This part joins and guards the four rotors of a 65 mm indoor quadcopter and carries its board and battery; positions are in mm from the floor midway between the rotors, nose toward -y. Motors sit at x, y ±23 on faces at z 2.1, each with three M1.4 screws on a 6.6 circle, one of them toward the centre plane, and turn 31 mm propellers whose tips run at z 12 to 14; the board hangs in four grommets, 2.7 bore and 3.6 tall when squeezed, ending at z 14.4 at 18.4 ahead, behind and to each side, under 1.4 self-tapping screws, with a 7.5 x 2.5 USB socket at y 13.8 reaching down to z 7.6. An 11.3 x 6 x 48 battery, or up to 0.2 thinner, slides in from the rear until its nose is at y -19 and must resist a 1.3 N pull, while guards and battery stop each take 10 N, on 50,000 craft a year.

Everything the brief lists hangs on one part, so I mould it whole in PP, which bends under a knock and springs back. The mould pulls straight, without slides.

Each ring is 0.8 mm thick with about 0.9 mm to the blade tips. Three struts, 2.2 x 1.1 mm, hold each motor seat and fan out to 9 mm at the ring, to spread a 10 N knock along its wall.

The battery runs between two rails, over two hoops. A bowed leaf between the hoops, 15.4 mm long and 0.8 thick, rises 0.7 mm and presses the cell against roof strips with about 4 N. Friction of 0.25 on two faces then holds 2 N, and 1.4 N with a cell 0.2 mm thin. The strips break over the hoops, so mould steel can reach both. Two lugs stop the nose.

The rear hoop stands ahead of the USB socket, and the pad behind the socket is cut back 0.6 mm clear of it, so the board can float.

The part in build123d (millimetres):

```python
"""Frame."""

import functools
import math
from build123d import *

MOTOR_XY = 23  # rotors on a 46 square, 65 across
POST_R = 18.4  # board posts on a 26 square, set as a diamond
POSTS = [(0, -POST_R), (POST_R, 0), (0, POST_R), (-POST_R, 0)]
CORNERS = [(-1, 1), (-1, -1), (1, 1), (1, -1)]  # rotors 1 to 4: rear right, front right, rear left, front left
DRAFT, SHUT_OFF = 1, 4  # faces of the mouldings, and faces on which steel shuts on steel
RING_R, RING_WALL, RING_TUCK = 17.25, 0.8, 0.4
RING_LOW, DECK_Z, RING_TOP = 8.3, 10.8, 14.5
SEAT_R, SEAT_LOW, SEAT_Z = 5, 0.5, 2.1
SEAT_HOLE_D, MOTOR_PCD, M14_CLEAR = 4, 6.6, 1.5  # whoop motor mount, 3 x M1.4 on 6.6
STRUT_W, STRUT_T, STRUT_FLARE, STRUT_ANGLE = 2.2, 1.1, 1.1, 60
BLEND_W, BLEND_L, BLEND_Z = 9, 3.8, 10.2  # each strut fans out into its ring, and runs up the wall under the blades
LINK_W, LINK_END, LINK_BOW, LINK_TOP, LINK_ROUND = 1.2, 25.7, 26.7, 14.2, 0.35
NOSE_END, NOSE_TIP = 22.9, 29
TAIL_END, TAIL_BOW = 24, 24.8
BAR_IN, BAR_OUT, BAR_T = 16.6, 19.2, 1.1
PAD_R = 3.3
POST_D, POST_TOP, PILOT_D = 2.8, 14.4, 1.1
CAGE_W, CAGE_H, CAGE_WALL, CAGE_LOW = 11.6, 6, 0.8, 0.2  # for a 250 mAh stick cell
CAGE_FLOOR = CAGE_LOW + CAGE_WALL
CAGE_ROOF = CAGE_FLOOR + CAGE_H
RAIL_H = 1.8
SLAT_W, SLAT_GAP, LEAD_IN = 3.6, 0.6, 0.5
FRONT_SLAT_Y, REAR_SLAT_Y = -11.5, 7.5  # the front hoop leaves room for a long leaf, the rear one for a USB plug
LEAF_FRONT, LEAF_REAR = FRONT_SLAT_Y + SLAT_W / 2, REAR_SLAT_Y - SLAT_W / 2
LEAF_Y = (LEAF_FRONT + LEAF_REAR) / 2
STRIP_X, REAR_STRIP_X, RAMP_L, RAMP_H = 3.6, 4.2, 2.4, 1.3  # roof strips; the rear pair clears the USB socket
LEAF_W, LEAF_T, LEAF_RISE = 6, CAGE_WALL, 0.7  # the cell flattens the bowed leaf, which presses it against the roof with 4 N
CELL_Y, LUG_X, LUG_T, LUG_LOW = -19, 3.8, 1, 4.2  # two lugs stop the cell's nose
USB_Y = 13.84
USB_L = 7.5
USB_W = 2.5
USB_GAP = 0.6
ABOVE = (Align.CENTER, Align.CENTER, Align.MIN)
BELOW = (Align.CENTER, Align.CENTER, Align.MAX)


def slope(degrees):
    return math.tan(math.radians(degrees))


def duct_places():
    """Each duct, with its x axis along the inner strut; one strut points straight out to the side."""
    return [Pos(x * MOTOR_XY, y * MOTOR_XY) * Rot(0, 0, -y * (90 + x * (90 - STRUT_ANGLE))) for x, y in CORNERS]


def ring_x(y):
    """How far from the middle the centre of a ring's wall lies at y."""
    return MOTOR_XY - math.sqrt((RING_R - RING_WALL / 2) ** 2 - (y - MOTOR_XY) ** 2)


def strut():
    """A flat strut from the motor seat up to the ring, blended into both."""
    foot, w = RING_R - RING_TUCK, STRUT_W / 2
    root, corner = Vector(SEAT_R + 0.1, SEAT_Z), Vector(foot - RING_WALL - 0.2, RING_LOW)
    knee, fan = root + (corner - root) * 0.82, Vector(math.sqrt(foot ** 2 - (BLEND_W / 2) ** 2), BLEND_W / 2)
    with BuildPart() as part:
        with BuildSketch(Plane.XZ):
            with BuildLine():
                Polyline(knee, root, (SEAT_R - 2, SEAT_Z), (SEAT_R - 2, SEAT_LOW), (SEAT_R - 0.6, SEAT_LOW), (foot - 0.8, RING_LOW - STRUT_T - 0.1))
                SagittaArc((foot - 0.8, RING_LOW - STRUT_T - 0.1), (foot - 0.05, RING_LOW + 0.05), -0.12)
                Line((foot - 0.05, RING_LOW + 0.05), (RING_R - RING_WALL, BLEND_Z))
                TangentArc(knee, (RING_R - RING_WALL, BLEND_Z), tangent=corner - root)
            make_face()
        revolve(axis=Axis.Z)
        with BuildSketch():
            with BuildLine():
                Line((0, 0), (SEAT_R - 1.6, w + STRUT_FLARE))
                TangentArc((SEAT_R + 2, w), (SEAT_R - 1.6, w + STRUT_FLARE), tangent=(-1, 0))
                Line((SEAT_R + 2, w), (fan.X - BLEND_L, w))
                Bezier((fan.X - BLEND_L, w), (fan.X - 0.4, w), fan)
                Polyline(fan, (RING_R, fan.Y), (RING_R, 0))
                mirror(about=Plane.XZ)
            make_face()
        extrude(amount=RING_TOP, mode=Mode.INTERSECT)
    return part.part


@functools.cache
def duct():
    """A guard ring with its three struts and its motor seat."""
    inner, foot = RING_R - RING_WALL, RING_R - RING_TUCK
    lean = (RING_TOP - DECK_Z) * slope(DRAFT)
    with BuildPart() as part:
        with Locations((0, 0, SEAT_LOW)):
            Cylinder(SEAT_R, SEAT_Z - SEAT_LOW, rotation=(0, 0, 180), align=ABOVE)
        leg = strut()
        with PolarLocations(0, 3):
            add(leg)
        # ring
        with BuildSketch(Plane.XZ.rotated((0, 0, 180))) as wall:
            with BuildLine():
                Polyline((inner - lean, DECK_Z), (inner, RING_TOP), (RING_R - lean, RING_TOP), (RING_R, DECK_Z))
                TangentArc((RING_R, DECK_Z), (foot, RING_LOW), tangent=(-slope(DRAFT), -1))
                Line((foot, RING_LOW), (foot - RING_WALL, RING_LOW))
                TangentArc((inner - lean, DECK_Z), (foot - RING_WALL, RING_LOW), tangent=(-slope(DRAFT), -1))
            make_face()
            fillet(wall.vertices().group_by(Axis.Y)[-1], 0.25)
        revolve(axis=Axis.Z)
        # motor mount
        Cylinder(SEAT_HOLE_D / 2, SEAT_Z, align=ABOVE, mode=Mode.SUBTRACT)
        with PolarLocations(MOTOR_PCD / 2, 3, start_angle=60):
            Cylinder(M14_CLEAR / 2, SEAT_Z, align=ABOVE, mode=Mode.SUBTRACT)
    return part.part


def rail_top():
    """The upper edge of a side rail of the cell cage, as (y, z) from end to end."""
    end = [(BAR_IN - 2, CAGE_ROOF + RAIL_H), (BAR_IN - 0.6, DECK_Z)]
    return [(-y, z) for y, z in reversed(end)] + end


def roof_strips():
    """The inner x of each roof strip, and its underside as (y, z) from front to rear. They break only over the slats, and a ramp meets the cell's nose after each break."""
    clear, end = SLAT_W / 2 + SLAT_GAP, BAR_IN + CAGE_WALL / 2
    ramped = lambda front, rear: [(front, CAGE_ROOF), (rear - RAMP_L, CAGE_ROOF), (rear, CAGE_ROOF + RAMP_H)]
    return [(STRIP_X, ramped(-end, FRONT_SLAT_Y - clear)), (STRIP_X, ramped(FRONT_SLAT_Y + clear, REAR_SLAT_Y - clear)), (REAR_STRIP_X, [(REAR_SLAT_Y + clear, CAGE_ROOF), (end, CAGE_ROOF)])]


@functools.cache
def cage():
    """Two rails with roof strips, two hoops under the cell with a bowed leaf between them, a rib over each of its ends and two lugs at its nose"""
    half, lean = CAGE_W / 2, (DECK_Z - CAGE_LOW) * slope(DRAFT)
    foot, tail, leg = SLAT_W / 2, REAR_SLAT_Y + SLAT_W / 2, (CAGE_ROOF - CAGE_LOW) * slope(SHUT_OFF)
    with BuildPart() as part:
        # rails and the hoops' legs
        with BuildSketch(Plane.YZ):
            Polygon((-BAR_OUT, DECK_Z), (0.5 - BAR_OUT, CAGE_ROOF), (BAR_OUT - 0.5, CAGE_ROOF), (BAR_OUT, DECK_Z), *reversed(rail_top()), align=None)
            with Locations((FRONT_SLAT_Y, 0), (REAR_SLAT_Y, 0)):
                Polygon((-foot, CAGE_LOW), (foot, CAGE_LOW), (foot + leg, CAGE_ROOF), (-foot - leg, CAGE_ROOF), align=None)
        extrude(amount=CAGE_W, both=True)
        with BuildSketch(Plane.XZ):
            Polygon((half, CAGE_LOW), (half + CAGE_WALL, CAGE_LOW), (half + CAGE_WALL + lean, DECK_Z), (half + lean, DECK_Z), align=None)
            mirror(about=Plane.YZ)
        extrude(amount=MOTOR_XY, both=True, mode=Mode.INTERSECT)
        # slats, the rear one chamfered toward the tail
        with BuildSketch(Plane.YZ):
            with Locations((FRONT_SLAT_Y, CAGE_LOW)):
                Rectangle(SLAT_W, CAGE_WALL, align=(Align.CENTER, Align.MIN))
            Polygon((LEAF_REAR, CAGE_LOW), (tail, CAGE_LOW), (tail, CAGE_FLOOR - LEAD_IN / 2), (tail - LEAD_IN, CAGE_FLOOR), (LEAF_REAR, CAGE_FLOOR), align=None)
        extrude(amount=half + CAGE_WALL / 2, both=True)
        # the leaf, drawn free
        with BuildSketch(Plane.YZ):
            with BuildLine():
                ThreePointArc((LEAF_FRONT, CAGE_FLOOR), (LEAF_Y, CAGE_FLOOR + LEAF_RISE), (LEAF_REAR, CAGE_FLOOR))
                ThreePointArc((LEAF_FRONT, CAGE_LOW), (LEAF_Y, CAGE_FLOOR + LEAF_RISE - LEAF_T), (LEAF_REAR, CAGE_LOW))
                Line((LEAF_FRONT, CAGE_LOW), (LEAF_FRONT, CAGE_FLOOR))
                Line((LEAF_REAR, CAGE_LOW), (LEAF_REAR, CAGE_FLOOR))
            make_face()
        extrude(amount=LEAF_W / 2, both=True)
        # roof strips
        for x, underside in roof_strips():
            with BuildSketch(Plane.YZ.offset(x)):
                Polygon(*underside, *[(y, z + CAGE_WALL) for y, z in reversed(underside)], align=None)
            strip = extrude(amount=half + CAGE_WALL / 2 - x, dir=(1, 0, 0))
            mirror(strip, about=Plane.YZ)
        # lugs and ribs
        with BuildSketch(Plane.XY.offset(DECK_Z)):
            side, root, nose = half + CAGE_WALL + 0.1, -BAR_IN - CAGE_WALL / 2, CELL_Y - LUG_T
            Polygon((half, root), (half, CELL_Y), (LUG_X, CELL_Y), (LUG_X, nose), (side, nose), (side, root), align=None)
            mirror(about=Plane.YZ)
        extrude(amount=DECK_Z - LUG_LOW, dir=(0, 0, -1), taper=0.6)
        with BuildSketch(Plane.YZ):
            back = BAR_IN + CAGE_WALL
            Polygon((BAR_IN - 0.06, CAGE_ROOF), (back - LEAD_IN + 0.1, CAGE_ROOF), (back, CAGE_ROOF + LEAD_IN), (back + 0.1, DECK_Z), (BAR_IN, DECK_Z), align=None)
            mirror(about=Plane.YZ)
        extrude(amount=half + CAGE_WALL / 2, both=True)
    return part.part


with BuildPart() as frame:
    # links between the rings: a bow at each side and at the tail, a V at the nose
    with BuildSketch(Plane.XY.offset(DECK_Z)) as links:
        for turn, end, bow in ((90, LINK_END, LINK_BOW), (-90, LINK_END, LINK_BOW), (0, TAIL_END, TAIL_BOW)):
            x = ring_x(end) + 1.5
            SlotArc(Edge.make_three_point_arc((x, end), (0, bow), (-x, end)), LINK_W, rotation=turn)
        x, deep = ring_x(NOSE_END) + 1, LINK_W * math.sqrt(2)
        end = NOSE_TIP - x * (NOSE_TIP - NOSE_END - 1) / (x - 1)
        Polygon((-x, -end), (0, -NOSE_TIP - 0.3), (x, -end), (x, deep - end), (0, deep - NOSE_TIP - 0.3), (-x, deep - end), align=None)
        fillet([v for v in links.vertices() if abs(v.X) < 0.1 and v.Y < 0], 0.9)
    extrude(amount=LINK_TOP - DECK_Z, dir=(0, 0, 1), taper=DRAFT)
    fillet(frame.edges().group_by(Axis.Z)[-1], LINK_ROUND)
    # a bar and a pad under each post
    with BuildSketch(Plane.XY.offset(DECK_Z)):
        with PolarLocations((BAR_IN + BAR_OUT) / 2, 4):
            Rectangle(BAR_OUT - BAR_IN, 2 * ring_x(BAR_IN))
        with Locations(*POSTS):
            Circle(PAD_R)
        with Locations((0, USB_Y)):
            Rectangle(USB_L, USB_W + 2 * USB_GAP, mode=Mode.SUBTRACT)
    extrude(amount=-BAR_T)
    add(cage())
    with Locations(*[place * Pos(0, 0, RING_LOW - 2) for place in duct_places()]):
        Cylinder(RING_R - RING_WALL * 0.75, RING_TOP, align=ABOVE, mode=Mode.SUBTRACT)
    with Locations(*duct_places()):
        add(duct())
    # posts
    with Locations(*[(x, y, DECK_Z) for x, y in POSTS]):
        Cone(POST_D / 2, POST_D / 2 - 0.05, POST_TOP - DECK_Z, align=ABOVE)
    with Locations(*[(x, y, POST_TOP) for x, y in POSTS]):
        Cylinder(PILOT_D / 2, POST_TOP - DECK_Z + BAR_T, align=BELOW, mode=Mode.SUBTRACT)

result = frame.part
```
